A powered glove has an air bellows along the back of each digit, and this part anchors one end of it to cloth 1 or 2 mm thick. Measure from the bellows' axis, 11 mm above the cloth, and from the middle of its plain neck, which is 9 mm across and 6.5 mm long. Outward of the neck, from 3.25 to 5.35 mm, comes a disc 11.6 or 13 mm across that pushes outward with up to 18.5 N. Inward come folds 17 mm across. A clip over the neck reaches down with two legs, 6.5 mm long along the axis, about 1 mm thick and 11.2 mm over their outsides, ending 9.6 mm below the axis. Each leg has a 0.5 mm outward catch, 3 mm long, whose upper face is 8.4 mm below the axis. The clip's hood ends 4.9 to 4.95 mm below the axis. The glove is worn on sweaty hands, and 300,000 are needed a year.

The push acts 11 mm above the cloth, so the main danger is that the shoe tips over its outer edge. I sew it down and make it 17 mm long, with a 7 mm tail under the folds. Four eyes in the tail lie 15 mm from the tipping edge and see 18.5 x 11 / 15 = 14 N. Without the tail the last eyes would be 8 mm away and see 25 N.

A toe wall 1.3 mm thick stands behind a 2.2 mm groove and takes the disc's push. The neck rests in a round saddle, with four more eyes in the 1.2 mm sole below it. The tail is hollowed to a 9.8 mm radius, which leaves 1.3 mm under the folds.

Two slots take the legs, and windows through the sole form the ledges for the catches. Blades rising through the sole mould these ledges without side slides. Acetal is stiff, springy at the snaps and unharmed by sweat.

CAD program (CadQuery, mm):

```python
"""End shoe. The foot at each end of a bellows. Its toe backs the clip's legs and the disc; its tail is sewn down under the folds, so the thrust can't pitch it over.
The origin lies on the bellows' axis, in the middle of the neck; Z points outward, and Y down to the cloth."""

import math
import cadquery as cq

DRAFT = 1
TAPER = math.tan(math.radians(DRAFT))
LAND_R = 4.5
LIFT = 11  # of the bellows' axis above the cloth
COLLAR_L = 6.5
CAP_L = 10
FOOT_W = 14.6
FOOT_H = 6
FOOT_R = 0.5
LEG_X, LEG_PLAY, LEG_FLEX, CATCH_Y, CATCH, CATCH_L, SADDLE_Y, SOLE_T, CAP_WALL = 5.6, 0.1, 0.6, 8.4, 0.5, 3, 3.5, 1.2, 1.3
FOOT_TOP = LIFT - FOOT_H
FOOT_FLOOR = LIFT - SOLE_T
GROOVE_END = CAP_L - COLLAR_L / 2 - CAP_WALL
EYE_D, EYES, SEW_POCKET, TAIL_L, TAIL_EYE_AT = 1.4, (3.6, 2.6), (5.4, 4.4), 7, 2


def catch_windows(plane):
    return plane.rarray(2 * (LEG_X + LEG_PLAY), 1, 2, 1).rect(2 * (CATCH + LEG_PLAY), CATCH_L + 2 * LEG_PLAY)


def anchor(toe=0.0, tail=0.0, hollows=()):
    """Sewn to the cloth like a four-hole button; the bellows then lies in its saddle, and the clip's legs snap into its two windows."""
    slot, saddle = LEG_X + LEG_PLAY, LAND_R - LEG_FLEX
    sole = cq.Workplane("XZ", origin=(0, LIFT, 0))
    foot = (
        sole.center(0, (toe - tail) / 2)
        .rect(FOOT_W, tail + COLLAR_L + toe)
        .extrude(FOOT_H, taper=DRAFT)
        .edges("|Z")
        .edges("<Y")
        .fillet(FOOT_R)
    )
    for hollow in hollows:
        foot = foot.cut(hollow)
    foot = foot.union(sole.rect(2 * LAND_R, COLLAR_L).extrude(LIFT - SADDLE_Y, taper=DRAFT))
    legs = (
        cq.Workplane("XY")
        .polyline([(saddle - FOOT_FLOOR * TAPER, 0), (slot + CATCH, 0), (slot + CATCH, FOOT_TOP), (slot + 0.04, FOOT_TOP + 0.9), (slot, FOOT_FLOOR), (saddle, FOOT_FLOOR)])
        .close()
        .extrude(COLLAR_L / 2 + LEG_PLAY, both=True)
        .mirror("YZ", union=True)
    )
    land = cq.Workplane("XY").circle(LAND_R).extrude(COLLAR_L / 2 + LEG_PLAY, both=True)
    pocket = (
        cq.Workplane("XZ", origin=(0, FOOT_FLOOR, 0))
        .placeSketch(cq.Sketch().rect(*SEW_POCKET).vertices().fillet(0.6))
        .extrude(FOOT_FLOOR, taper=-DRAFT)
    )
    eyes = sole.rarray(*EYES, 2, 2).circle(EYE_D / 2).extrude(LIFT - CATCH_Y)
    windows = catch_windows(sole).extrude(LIFT - CATCH_Y)
    return foot.cut(legs.union(land)).cut(pocket).cut(eyes).cut(windows)


heel = -COLLAR_L / 2 - TAIL_L
# for the disc
groove = (
    cq.Workplane("ZX", origin=(0, FOOT_TOP, 0))
    .center(GROOVE_END / 2, 0)
    .rect(GROOVE_END, 2 * LAND_R)
    .extrude(FOOT_FLOOR - FOOT_TOP, taper=DRAFT)
)
# a trough between two sloping cheeks, with a row of eyes
cheeks = (
    cq.Workplane("YZ")
    .polyline([(0, heel), (FOOT_FLOOR - SOLE_T / 2, heel), (FOOT_TOP, -COLLAR_L / 2 - CAP_WALL), (0, -COLLAR_L / 2)])
    .close()
    .extrude(FOOT_W, both=True)
)
trough_end = (
    cq.Workplane("YZ")
    .polyline([(-LIFT, heel), (LIFT, heel), (LIFT, -COLLAR_L / 2), (-LIFT, -COLLAR_L / 2 + 2 * LIFT * TAPER)])
    .close()
    .extrude(FOOT_W, both=True)
)
trough = cq.Workplane("XY").circle(FOOT_FLOOR).extrude(heel).intersect(trough_end)
tail_eyes = (
    cq.Workplane("XZ", origin=(0, LIFT, 0))
    .center(0, heel + TAIL_EYE_AT)
    .rarray(EYES[0], 1, 4, 1)
    .circle(EYE_D / 2)
    .extrude(FOOT_H)
)
over_tail = trough.union(cheeks).union(tail_eyes)

result = anchor(CAP_L - COLLAR_L, TAIL_L, (groove, over_tail))
```
